Fifty times a year the maker of a driverless cargo carrier needs the low panel that closes one end of the vehicle beneath its frame and carries two signal light bars. Take the middle between the neighbouring side panels as datum, seen from outside, 70 mm under the frame tube: the side panels stand at ±1,251 mm and the ground 116 mm below, of which 40 mm must stay free. The bars' centres lie 865 mm left and 995 mm right, 24 mm down, each with M5 screws 163 mm to either side; each cable enters 150 mm left of its bar's centre, 6 mm above the datum, through a grommet for a 16 mm hole. A boot or trolley may push the lower edge with 500 N. The hall's floor is often wet.

The push at the lower edge decides the thickness. The panel hangs from a weld along its top, 140 mm higher. If 200 mm of its length share the 500 N, 6 mm plate bends at 500 x 140/(200 x 6²/6) = 58 MPa. At 3 mm it would be 233 MPa, right at the 235 MPa where S235 yields.

So it's a flat plate of 2,502 x 140 x 6 mm, cut by laser with all its holes: four for M5 threads and two of 16 mm for the cables. The thickness also gives the M5 screws six turns, so the bars can be changed from outside with no nut to hold. The holes aren't symmetrical, since the bars aren't either. The lower edge keeps 46 mm over the ground. It is welded in and painted with the frame, so it needs no fixing screws that could rust.

The model, in CadQuery:

```python
"""End skirt, laid flat: the outer face is on top, y points up to the frame, and the brief's datum is at x = y = 0."""

import cadquery as cq

GROUND = 46  # room under the skirt
POCKET_H = 140
TUBE_R = 16
INNER = 1300  # half the clear width between the frame's long tubes
SKIRT_T = 6
SKIRT_Y = INNER + TUBE_R + SKIRT_T  # outer faces
SKIRT_BEVEL = 130  # the right side panel turns in this far at the corner
WIRE_HOLE = 16
LAMP_Z = 92
LAMP_SCREWS = 326
LAMP_Y = 930
LAMP_WIRE = (-150, 30)  # the cable elbow, from the bar's middle
END_SKIRT_Y0, END_SKIRT_Y1 = SKIRT_T - SKIRT_Y, SKIRT_Y - SKIRT_BEVEL - SKIRT_T


def plate(length, width, thickness, holes=()):
    """A rectangle about the origin, with holes (diameter, points)."""
    sheet = cq.Workplane("XY").rect(length, width).extrude(thickness)
    for d, points in holes:
        sheet = sheet.faces(">Z").workplane(origin=(0, 0, 0)).pushPoints(points).hole(d)
    return sheet


def lamp_holes(x):
    """Screws and cable way of a light bar whose middle lies at x in a skirt."""
    z = LAMP_Z - GROUND - POCKET_H / 2
    return [(5, [(x - LAMP_SCREWS / 2, z), (x + LAMP_SCREWS / 2, z)]), (WIRE_HOLE, [(x + LAMP_WIRE[0], z + LAMP_WIRE[1])])]


def make_end_skirt():
    middle = (END_SKIRT_Y0 + END_SKIRT_Y1) / 2
    return plate(END_SKIRT_Y1 - END_SKIRT_Y0, POCKET_H, SKIRT_T, lamp_holes(-LAMP_Y - middle) + lamp_holes(LAMP_Y - middle))


result = make_end_skirt()
```
